A cargo drone's folding propeller, 1,200 mm across, has blades made in two stages. The core exists: glass-filled nylon round a bronze bush. Design the outer stage, which gives the blade its shape, for the rotors that turn clockwise; 800 a year.

- The blade pivots 45 mm from the rotor's axis. The bush is 13 mm high and 19 mm across, and nylon washers run on its ends.
- The hub's block stands 19.5 mm inboard of the pivot; the blade folds about 90° each way beside it.
- The core is 4.3 mm thick at the root. Farther out it follows the middle third of your section, to a radius of 450 mm. Small pips on it reach your outer surface, and a tab, 2.5 mm wide and 3 mm high, reaches the root's heel, 2.5 mm from the middle toward the leading edge.
- Two blades lift 186 N at 2,550 rpm and 360 N at 3,500 rpm, where each pulls an estimated 5.5 kN.
- Rain, grit, and frequent replacement at low cost.

Frequent, cheap replacement points to injection moulding. I use the core's own kind of material, PA6-GF30, so that the second shot fuses with it. The root is 13 mm thick like the bush, and over a 4.3 mm core that leaves 4.35 mm on each side, thin enough to cool without deep sinks. The core's pips hold it centred while the melt flows in.

The blade is pitched for 330 mm of advance a turn: 17.7° at a radius of 165 mm, falling to 5° at the tip. The chord is widest, 70 mm, between 165 and 215 mm and narrows to 13 mm at the tip, which keeps mass and pull down where the speed is highest. From 165 mm outward the section is about 12 % thick, for stiffness in twist.

Round the pivot the root has a radius of 18 mm, which clears the hub's block by 1.5 mm as the blade folds. A small flat on its heel takes the gate. Flutter needs a spin test above 3,500 rpm.

CAD program (build123d, mm):

```python
"""Clockwise blade. Origin on the pivot's axis, halfway up the root; z points up, and x outward, so that a radius r from the rotor's axis lies at x = r - 45."""

from functools import cache
from math import cos, pi, radians
from build123d import *

PROP_R = 600
BLADE_PIVOT = 45
PROP_PITCH = 330
ROOT_R = 18
ROOT_HEEL = 17.5
ROOT_T = 13
ROOT_L = 26
EYE_D, EYE_WAIST, CORE_INSET = 19, (16, 4.3), 2.5  # bush in the blade's root
BLADE_ROWS = [(58, 32, 12.4, 0), (80, 35, 12.2, 0.1), (102, 46, 11.5, 0.45), (130, 60, 10, 0.8), (165, 70, 9, 1), (215, 70, 8.4, 1), (290, 61, 7.2, 1),
              (370, 49, 5.8, 1), (450, 38, 4.4, 1), (520, 29, 3.2, 1), (570, 22, 2.3, 1), (PROP_R, 13, 1.6, 1)]
CORE_SHARE, CORE_ENDS, CORE_PIP_ROWS, CORE_PIPS, PIP_D = 0.33, (0.9, 0.9, 0.88, 0.8, 0.72, 0.7, 0.66, 0.58, 0.42), (4, 6, 7), (0.2, 0.45), 2
CORE_TAB, CORE_TAB_Y = (8, 2.5, 3), -2.5  # reaches the heel beside the second gate
BELOW = (Align.CENTER, Align.CENTER, Align.MAX)
CUT = Mode.SUBTRACT
SIDES = (1, -1)


def holes(face, points, d, deep):
    """Holes that go into the work from a plane."""
    with Locations(face):
        with Locations(*points):
            Cylinder(d / 2, deep, align=BELOW, mode=CUT)


def blade_point(row, hand, s, face):
    """A point of a section: s from the leading edge (0) to the trailing edge (1); face 1 above, -1 below, 0 the camber line."""
    r, chord, thick, share = row
    twist = share * Vector(1, 0).get_angle(Vector(2 * pi * r, PROP_PITCH))
    foil = 1.45 * s ** 0.5 * (1 - s) ** 1.4 + 0.35 / thick * s
    shank = 0.98 * (s * (1 - s)) ** 0.5 + 0.35 / thick * s
    height = share * 0.16 * chord * (s * (1 - s) - 0.125) + face * thick * (share * foil + (1 - share) * shank)
    p = Vector(0, (0.5 - s) * chord, height).rotate(Axis.X, twist)
    return Vector(r - BLADE_PIVOT, hand * p.Y, p.Z)


def blade_section(row, hand):
    stations = [(1 - cos(radians(a))) / 2 for a in range(0, 181, 18)]
    points = [blade_point(row, hand, s, 1) for s in stations[:0:-1]] + [blade_point(row, hand, s, -1) for s in stations]
    return Wire([Edge.make_spline(points, parameters=list(range(len(points)))), Edge.make_line(points[-1], points[0])])


def core_section(row, hand, end):
    """The middle third of the blade's section, with a wedge at both edges."""
    start, wedge = CORE_INSET / row[1], row[2] * CORE_SHARE / 3 / row[1]
    stations = [start + wedge + (end - start - 2 * wedge) * n / 4 for n in range(5)]
    nose, tail = (blade_point(row, hand, s, 0) for s in (start, end))
    upper, lower = ([blade_point(row, hand, s, face * CORE_SHARE) for s in stations] for face in SIDES)
    return Wire([Edge.make_line(nose, upper[0]), Edge.make_spline(upper), Edge.make_line(upper[-1], tail),
                 Edge.make_line(tail, lower[-1]), Edge.make_spline(lower[::-1]), Edge.make_line(lower[0], nose)])


@cache
def blade_root(inset=0, thick=ROOT_T):
    r = ROOT_R - inset
    with BuildPart() as root:
        with BuildSketch():
            with BuildLine():
                arc = ThreePointArc((0, r), (-r, 0), (0, -r))
                Polyline(arc @ 1, (ROOT_L - inset, -r), (ROOT_L - inset, r), arc @ 0)
            make_face()
            split(bisect_by=Plane.YZ.offset(inset - ROOT_HEEL))  # a flat for the gate
        extrude(amount=thick / 2, taper=2)
        mirror(about=Plane.XY)
    return root.part


@cache
def blade_foil(hand):
    return Solid.make_loft([blade_section(row, hand) for row in BLADE_ROWS])


@cache
def blade_body(hand):
    return blade_foil(hand) + blade_root()


@cache
def core_foil(hand):
    return Solid.make_loft([core_section(row, hand, end) for row, end in zip(BLADE_ROWS, CORE_ENDS)], ruled=True)


def core_pips(hand):
    """They reach the wall of the second mould, and centre the core in it."""
    pips = [Pos(blade_point(BLADE_ROWS[n], hand, s, 0)) * Cylinder(PIP_D / 2, ROOT_T + 3, mode=Mode.PRIVATE) for n in CORE_PIP_ROWS for s in CORE_PIPS]
    return [*pips, Pos(-ROOT_HEEL, CORE_TAB_Y) * Box(*CORE_TAB, mode=Mode.PRIVATE)]


def make_blade(hand):
    """The second shot fuses with the core, so the blade is solid and 12 % thick with no wall over 4.4 mm.
    Its mass lies well forward: moist, it flutters from 4,150 rpm at the earliest and diverges at 5,000."""
    with BuildPart() as blade:
        add(blade_body(hand))
        add([core_foil(hand), blade_root(CORE_INSET, EYE_WAIST[1]), *core_pips(hand)], mode=CUT)
        holes(Pos(0, 0, ROOT_T / 2), [(0, 0)], EYE_D, ROOT_T)
    return blade.part


result = [make_blade(h) for h in SIDES if h == -1][0]
```
